Between the seal and the toothed grab ring of an air-tube port, a spacer must hold both in place and pass a tube of up to 4.07 mm. It seats on a step in the port's bore, the datum. Outward of the step the bore is 8.19 mm, with a 0.2 mm corner radius, and widens to 8.23 at 2 mm; inward, past an edge rounded to 0.2 mm, lies the seal's 6.77 mm pocket, which must be closed 0.5 mm below the step. The grab ring's rim, 8.15 mm across and backed out to 7.9 mm, lies 2.0 mm above the step and must be free to twist. Its teeth leave the rim at 6.6 mm across and lean inward, with tips 1.5 mm below it that swing out 0.3 mm a side. Air pushes the seal outward with 24 N (73 N on test), and release pushes the teeth inward with 6 N. Yearly need: 900,000.

Even 73 N is only 20 MPa on the 3.7 mm² of land that has backing behind the rim, and the shape is round, so this is a straight-pull acetal moulding, 2.5 mm high.

Two diameters share the work of locating it. The 8.15 mm pilot centres the ring in the bore, while the 7.8 mm foot sits flat on the step, because it is just small enough to clear the corner radius. Below it a 6.6 mm spigot, 0.5 mm long, closes the pocket with a gap of 0.08 mm a side, so the seal has little room to extrude. The 4.2 mm bore passes the largest tube.

On top, a land from 7.6 mm outward carries only the outer edge of the rim, which leaves the rest free to twist. Inside it a cone falls from 6.6 to 5.1 mm across, to give the teeth room to swing. The cone opens to one side, so the mould needs no slides. The gate sits on a flat of the foot, where its stub cannot touch the bore.

The part in FreeCAD (millimetres):

```python
"""Back ring. Its foot sits on the body's step and its pilot centres it in the bore. The spigot closes the seal's pocket,
the land carries the grab ring's outer edge, and the cone stands clear of the opened teeth.
Z counts outward from the spigot's end, which lies 0.5 below the step."""

import FreeCAD as App
import Part
from FreeCAD import Vector
from math import radians, sin, tan

TUBE_BORE = 4.2  # mate: air tube of 5/32 inch outside diameter, 3.97 +-0.1
DRAFT = 0.6
LEAD, INSIDE_R = 0.2, 0.2  # lead-ins and inside corners
BACK_L, BACK_D, PILOT_L, FOOT_D, SPIGOT_D, SPIGOT_L = 2.5, 8.15, 1, 7.8, 6.6, 0.5
LAND_D, CONE_D, THROAT_D, CONE_FROM, CONE_TO, BORE_L = 7.6, 6.6, 5.1, 0.2, 1.85, 0.25
FLAT_AT = 3.55  # a flat on the foot, in which the gate's stub stands clear of the bore


def taper(length, degrees=DRAFT):
    """What draft adds to a diameter over this length."""
    return 2 * length * tan(radians(degrees))


def half_section(*points):
    """The half section of a round piece, from (diameter, z) points; a third number rounds that corner."""
    corners = [Vector(d / 2, 0, z) for d, z, *_ in points]
    ends, arcs = [], []
    for i, corner in enumerate(corners):
        if len(points[i]) == 3:
            radius = points[i][2]
            before = (corners[i - 1] - corner).normalize()
            after = (corners[(i + 1) % len(corners)] - corner).normalize()
            half_angle = before.getAngle(after) / 2
            setback = radius / tan(half_angle)
            start, end = corner + before * setback, corner + after * setback
            middle = corner + (before + after).normalize() * (radius / sin(half_angle) - radius)
            ends.append((start, end))
            arcs.append(Part.Arc(start, middle, end).toShape())
        else:
            ends.append((corner, corner))
            arcs.append(None)
    edges = []
    for i, arc in enumerate(arcs):
        edges.append(Part.LineSegment(ends[i - 1][1], ends[i][0]).toShape())
        if arc:
            edges.append(arc)
    return Part.Face(Part.Wire(edges))


pilot_z = BACK_L - PILOT_L
ring = half_section(
    (TUBE_BORE, 0), (SPIGOT_D - taper(SPIGOT_L), 0, LEAD / 2), (SPIGOT_D, SPIGOT_L, INSIDE_R),  # spigot
    (FOOT_D - taper(pilot_z - SPIGOT_L), SPIGOT_L), (FOOT_D, pilot_z),  # foot
    (BACK_D, pilot_z), (BACK_D - taper(PILOT_L), BACK_L), (LAND_D, BACK_L),  # pilot and land
    (CONE_D, BACK_L - CONE_FROM), (THROAT_D, BACK_L - CONE_TO), (TUBE_BORE, BORE_L),  # cone
).revolve(Vector(0, 0, 0), Vector(0, 0, 1), 360)
ring = ring.cut(Part.makeBox(BACK_D, BACK_D, pilot_z, Vector(FLAT_AT, -BACK_D / 2, 0)))

result = ring
Part.show(result)
```
